- Keeps fingers off two utility lugs that nobody on site can switch off. A 12 mm test finger, 80 mm long, must not reach them. It is fitted from the front, over wired cables.
- Datum: the breaker's centre and underside.
- Breaker: 75 mm wide, upper end 82.5 mm up. Its shoulder is 63 mm high, with 2.3 mm screw holes 17.5 mm either side, 58.5 mm up. Nearer the centre than 51 mm its face is 70 mm high.
- Lugs: centred 17.5 mm either side, 22 mm wide, reaching 107 mm up; their screws stand 48 mm high. They give off heat.
- Cables: 6 to 19 mm thick, running upward, axes 29 mm high.
- A sill closes the space under the cables. Its outer face is 166 mm up.
- Backplate: 39 mm below the datum. A leg of it, 66 mm wide, stands 87.5 mm up; it rises to the level of the breaker's underside and closes the space beneath the breaker. A guard panel lies at 70 mm height.
- -30 °C to 40 °C outside the box. 3,000 a year.

Because the cables are already wired, the hood has to drop over them. Its end wall has two slots, open at the foot, 20 mm wide at the cables and 27 mm at the foot. Their edges lean 3 degrees because cavity and core shut on each other there. The end wall stands about 1 mm outside the sill, which closes the slots from below.

Beside a 9 mm cable 20 - 9 = 11 mm stays open, too little for the finger. Past an AWG6 cable, about 6 mm thick, 20 - 6 = 14 mm stays open. There the finger would enter and reach the lug, 168 - 107 = 61 mm inside. So two split rubber sleeves, 30 mm long with a 4 mm wall, come with the hood. The installer ties them round cables under 9 mm where they pass the end wall, before the hood drops on. Round an AWG6 cable a sleeve is 6 + 2 x 4 = 14 mm thick, which leaves 20 - 14 = 6 mm open. Round a 9 mm cable it is 17 mm thick and still fits the slot.

Flame-retardant polycarbonate is tough in the cold and insulates. It is moulded with 2 mm walls, which end 4 mm above the backplate. The top is level with the breaker's face, so the guard can lie flat. For the same reason the two screw heads sit in wells on bosses that rest on the breaker's shoulder.

Six slots, 23 x 2 mm, let the lugs' heat out and are far too narrow for a finger. In a top that is level throughout, the guard would lie flat on them and shut them. So the top steps down by 5 mm, with the same 2 mm wall, from 145 mm up to the end wall. The slots open there, and the air gets out under the guard, upward and to both sides.

The model, in CadQuery:

```python
"""Line shroud. Covers the line lugs, which stay live when the breaker is off. It drops over the cables by two slots, which the sill shuts."""

from math import radians, tan
import cadquery as cq

SHEET = 1.5
PLATE_T = 1.5
SINK = 6
PLATE_Z = SHEET + SINK + PLATE_T
BREAKER_Z = 48
BREAKER_W = 75
BREAKER_L = 165
BREAKER_SHOULDER = 63
BREAKER_FACE = 70
BREAKER_FACE_L = 102
BREAKER_PITCH = 35
BREAKER_POLES = (-BREAKER_PITCH / 2, BREAKER_PITCH / 2)
SHROUD_FIX_Y, SHROUD_END, SHROUD_WALL, SHROUD_BOSS_D, SHROUD_SEAT_D, SHROUD_HOLE = 58.5, 168, 2, 10.4, 7.2, 3.2
SHROUD_X, SHROUD_VENT, SHROUD_VENT_YS = BREAKER_W / 2 + 0.6, (23, 2), (151, 156, 161)
SHROUD_FIXINGS = [(pole, SHROUD_FIX_Y) for pole in BREAKER_POLES]
SHROUD_LEDGE_Y, SHROUD_LEDGE = 145, 5  # from here up the top is sunk, so that the guard does not shut the vents
SHROUD_FOOT, SHROUD_STEP_Y, SHROUD_CABLE_W = PLATE_Z + 4 - BREAKER_Z, BREAKER_L / 2 + 0.5, 20
BAR_TOP = 68
BREAKER_PAD = PLATE_Z + BAR_TOP - BREAKER_Z
BLEND = 0.8
SHUT_OFF = 3  # the draft of a moulding's edges along which cavity and core shut on each other


def shroud_plan(inset):
    """The shroud's outside at its foot, or with an inset its room."""
    flare = (BREAKER_PAD - SHROUD_FOOT) * tan(radians(1))
    x, y = SHROUD_X + flare - inset, SHROUD_END + flare - inset
    return cq.Workplane("XY", origin=(0, 0, SHROUD_FOOT)).center(0, y / 2).rect(2 * x, y)


def shroud_mouth():
    """What the shroud's open end leaves free for the breaker's raised face."""
    y, lean = BREAKER_FACE_L / 2 + 0.3, (BREAKER_FACE - BREAKER_SHOULDER) * tan(radians(SHUT_OFF))
    return (
        cq.Workplane("YZ")
        .polyline([(0, BREAKER_SHOULDER), (y, BREAKER_SHOULDER), (y + lean, BREAKER_FACE), (0, BREAKER_FACE)])
        .close()
        .extrude(BREAKER_W, both=True)
    )


def shroud_ledge(inset):
    """What the sunken part of the top leaves free under the guard, or with an inset what it takes from the room."""
    y, z, end = SHROUD_LEDGE_Y - inset, BREAKER_FACE - SHROUD_LEDGE - inset, 2 * SHROUD_END
    lean = (BREAKER_FACE - z) * tan(radians(1))
    return (
        cq.Workplane("YZ")
        .polyline([(y, BREAKER_FACE), (y + lean, z), (end, z), (end, BREAKER_FACE)])
        .close()
        .extrude(BREAKER_W, both=True)
        .edges("|X and <Z")
        .fillet(BLEND)
    )


def shroud_room():
    """The room for the lugs, around the bosses of the fixings and under the sunken part of the top."""
    top = BREAKER_FACE - SHROUD_WALL
    bosses = (
        cq.Workplane("XY", origin=(0, 0, top))
        .pushPoints(SHROUD_FIXINGS)
        .circle(SHROUD_BOSS_D / 2)
        .extrude(BREAKER_SHOULDER - top, taper=1)
    )
    return (
        shroud_plan(SHROUD_WALL)
        .extrude(top - SHROUD_FOOT, taper=1)
        .edges("not <Z")
        .fillet(BLEND)
        .cut(bosses)
        .faces(">Z")
        .edges("%CIRCLE")
        .fillet(BLEND)
        .cut(shroud_ledge(SHROUD_WALL))
    )


def shroud_step():
    """The room for the breaker, below its shoulder."""
    lean = (BREAKER_SHOULDER - SHROUD_FOOT) * tan(radians(SHUT_OFF))
    return (
        cq.Workplane("YZ")
        .polyline([
            (0, SHROUD_FOOT),
            (SHROUD_STEP_Y + lean, SHROUD_FOOT),
            (SHROUD_STEP_Y, BREAKER_SHOULDER),
            (0, BREAKER_SHOULDER),
        ])
        .close()
        .extrude(BREAKER_W, both=True)
        .edges("|X and >Z")
        .edges(">Y")
        .fillet(BLEND)
    )


def shroud_cable():
    """The slot for a cable, open at the foot. A cable under 9 mm wears a rubber sleeve in it."""
    slope = tan(radians(SHUT_OFF))
    mouth, crown = SHROUD_CABLE_W / 2, BREAKER_PAD + SHROUD_CABLE_W / 2
    foot_x, crown_x = mouth + (BREAKER_PAD - SHROUD_FOOT) * slope, mouth - mouth * slope
    return (
        cq.Workplane("XZ", origin=(0, BREAKER_L / 2, 0))
        .polyline([(-foot_x, SHROUD_FOOT), (foot_x, SHROUD_FOOT), (crown_x, crown), (-crown_x, crown)])
        .close()
        .extrude(-(2 * SHROUD_END - BREAKER_L / 2))
        .edges("|Y and >Z")
        .fillet(mouth - 1)
    )


shroud = (
    shroud_plan(0)
    .extrude(BREAKER_FACE - SHROUD_FOOT, taper=1)
    .edges("|Y and >Z")
    .fillet(SHROUD_WALL)
    .cut(shroud_mouth())
    .cut(shroud_ledge(0))
    .cut(shroud_room())
    .cut(shroud_step())
)
for pole in BREAKER_POLES:
    shroud = shroud.cut(shroud_cable().translate((pole, 0, 0)))

face = cq.Workplane("XY", origin=(0, 0, BREAKER_FACE))
seats = (
    face.pushPoints(SHROUD_FIXINGS)
    .circle(SHROUD_SEAT_D / 2)
    .extrude(BREAKER_SHOULDER + SHROUD_WALL - BREAKER_FACE, taper=1)
    .edges("<Z")
    .fillet(BLEND)
)
shroud = shroud.cut(seats)

holes = (
    cq.Workplane("XY", origin=(0, 0, BREAKER_FACE))
    .pushPoints(SHROUD_FIXINGS)
    .circle(SHROUD_HOLE / 2)
    .extrude(BREAKER_SHOULDER - BREAKER_FACE)
)
shroud = shroud.cut(holes)

vent = cq.Sketch().rect(*SHROUD_VENT).vertices().fillet(BLEND)
for pole in BREAKER_POLES:
    for y in SHROUD_VENT_YS:
        shroud = shroud.cut(
            cq.Workplane("XY", origin=(pole, y, BREAKER_FACE - SHROUD_LEDGE)).placeSketch(vent).extrude(-SHROUD_WALL, taper=1)
        )

result = shroud
```
